- The tail of a small aircraft sits on a tube whose socket is buried in a foam pod. Two frames hold the socket; this is the rear one.
- Datum: the tube's axis, x sideways, z up, in mm.
- Socket: 24 outside diameter, in two halves. Their flanges are 36 wide overall and together 4.6 high, centred on the axis.
- Two side plates end in tabs here: each 3 thick, x = 18 to 21 on either side, z = -8 to 8.
- The pod's outside is an oval about 65 wide and 66 high at this place, but its top is cut to a slope that seats a cap: at z = 28 over this frame's front face and z = 27 over its rear face. Leave at least 5 of foam.
- Load: 18 N on the tailplane, 536 behind this frame. The front frame stands 67 ahead.
- 3,000 a year.

The long tail multiplies a small load: 18 × (536 + 67) / 67 = 162 N lands on this frame. Foam would crush under that on a narrow ring, so a stiff plate has to spread it. Laser-cut 3 mm plywood glues well to foam and takes 162 / (24 × 3) = 2.3 MPa at the socket.

The hole is 24.2 mm across. A slot 36 × 4.8 mm runs through it and keys the flanges, so the socket can't turn in the pod. Two more slots, each 3.2 × 16.2 mm, take the side plates' tabs and run into the flange slot.

Outside, the plate is 52 × 45 mm with corners of 18 mm radius, which follow the oval pod and keep foam all round. It is thinnest over the top edge at the rear: 27 - 22 = 5 mm upright, but the pod's top slopes at 18° there, so square to it only 5 × cos 18° = 4.8 mm is left. That misses the 5 mm asked for. The plate's top and its groove in the pod must come down by 0.5 mm, to z = 21.5, which leaves 5.5 × cos 18° = 5.2 mm. About 5 mm of wood remains beside the tabs, and about 10 mm above and below the socket.

CAD program (FreeCAD, mm):

```python
"""Rear boom former."""

import FreeCAD as App
import Part
from FreeCAD import Vector

PLY = 3  # plywood and ABS sheet
BOOM_Z = 100
BOOM_D = 20
SOCKET_Y, SOCKET_FLANGE, SOCKET_GAP = (325, 430), (36, 78, 2), 0.6  # flange width, length and thickness, and the slit between the two halves
SOCKET_R = BOOM_D / 2 + 2
TAB_PLAY = 0.1
BOOM_FORMERS = [(SOCKET_Y[0], 47, 49, 139, (72, 116)), (392, 26, 77, 122, (92, 108))]  # y, half width, bottom, top, and the z between which the cheeks pass through
CHEEK_X = SOCKET_FLANGE[0] / 2


def boom_former_plate(half, bottom, top):
    plate = Part.makeBox(2 * half, top - bottom, PLY, Vector(-half, bottom - BOOM_Z, 0))
    corners = [e for e in plate.Edges if e.BoundBox.ZLength > PLY / 2]
    return plate.makeFillet(0.8 * min(half, (top - bottom) / 2), corners)


def boom_former(half, bottom, top, cheeks):
    """Origin: on the boom's axis, in the plate's rear face. Here y points up, and z forward through the plate."""
    former = boom_former_plate(half, bottom, top)
    former = former.cut(Part.makeCylinder(SOCKET_R + TAB_PLAY, PLY))

    key = SOCKET_GAP + 2 * (SOCKET_FLANGE[2] + TAB_PLAY)
    former = former.cut(Part.makeBox(SOCKET_FLANGE[0], key, PLY, Vector(-SOCKET_FLANGE[0] / 2, -key / 2, 0)))  # keys the socket's flanges

    width = PLY + 2 * TAB_PLAY
    height = cheeks[1] - cheeks[0] + 2 * TAB_PLAY
    for x in (-CHEEK_X - PLY / 2, CHEEK_X + PLY / 2):
        corner = Vector(x - width / 2, cheeks[0] - BOOM_Z - TAB_PLAY, 0)
        former = former.cut(Part.makeBox(width, height, PLY, corner))
    return former.removeSplitter()


result = boom_former(*BOOM_FORMERS[1][1:])
Part.show(result)
```
